- Seals a removable service cover on the front of a biosafety cabinet's shell.
- Datum: the cover's centre. The cover is 1,274 wide, 634 high and 1.5 mm thick.
- The shell's side faces are flat from 620.5 mm outward. Its lower and upper faces are flat beyond 295 below and 296 above the centre. They end 616 mm to either side, and the welds that join them to the sides' rounded bends are ground flush under the seal.
- M5 screws pass through: ten along the top and ten along the bottom, at 128 pitch, 10 mm from the cover's edge. Five more stand on each side, 628 from the centre, at 125 pitch, the middle one 4 above the centre.
- Tightened, the cover stands 2 mm off the shell.
- Filters leave through the opening, 1,219 wide.
- Tight at 500 Pa; the cover comes off only for service.
- 2,000 a year, one per cabinet.

The seal has to follow thin sheet between screws, so it should be soft and must not let air through its own body. That means closed-cell foam. At 3 mm thick it is squeezed by a third when the cover stands 2 mm off.

It is one frame, 1,274 x 634 mm outside and 20 mm wide, with no joints to leak at the corners. It comes away with the cover, so it is never in the filters' way. On the sides, 16.5 mm of the width bears on flat metal.

The 30 screw holes are 6 mm, clear of the M5 threads. At least 6 mm of foam remains beside each one, twice the thickness, so the webs don't tear when it is handled.

A steel-rule die of this size makes little sense for 2,000 frames a year. The frame is cut flat on the sheet-cutting table and bonded to the cover.

The model, in OpenSCAD:

```openscad
// Cover gasket, drawn in its place on the cabinet. The origin is on the floor, at the middle of the cabinet's back;
// the cover's centre lies 1156 up the leaning front.
// The foam is drawn unsqueezed, so it overlaps the shell and the cover by 0.5 each.

$fn = 96;

LEAN = 10;  // degrees by which the shell's front leans back
TOE = -742;  // x at which the front's plane meets the floor
FRAME_W = 20;
COVER_U = 637;
COVER_S = [839, 1473];
COVER_N = 2;
COVER_GASKET = 3;
COVER_SCREW_U = 628;
COVER_SCREW_S = [910:125:1410];
COVER_ROW = [-576:128:576];

COVER_SEATS = [
    for (k = [1, -1], s = COVER_SCREW_S) [k * COVER_SCREW_U, s],
    for (s = [COVER_S[0] + 10, COVER_S[1] - 10], u = COVER_ROW) [u, s]
];

// Lays x across the cabinet, y up the leaning front and z out of it.
module on_front() {
    translate([TOE, 0, 0])
        rotate([0, LEAN, 0])
            rotate([90, 0, -90])
                children();
}

module holes(d, places) {
    for (p = places)
        translate(p)
            circle(d = d);
}

module gasket() {
    height = COVER_S[1] - COVER_S[0];

    translate([0, 0, (COVER_N - COVER_GASKET) / 2])
        linear_extrude(COVER_GASKET)
            difference() {
                translate([0, (COVER_S[0] + COVER_S[1]) / 2])
                    difference() {
                        square([2 * COVER_U, height], center = true);
                        square([2 * (COVER_U - FRAME_W), height - 2 * FRAME_W], center = true);
                    }
                holes(6, COVER_SEATS);
            }
}

on_front() gasket();
```
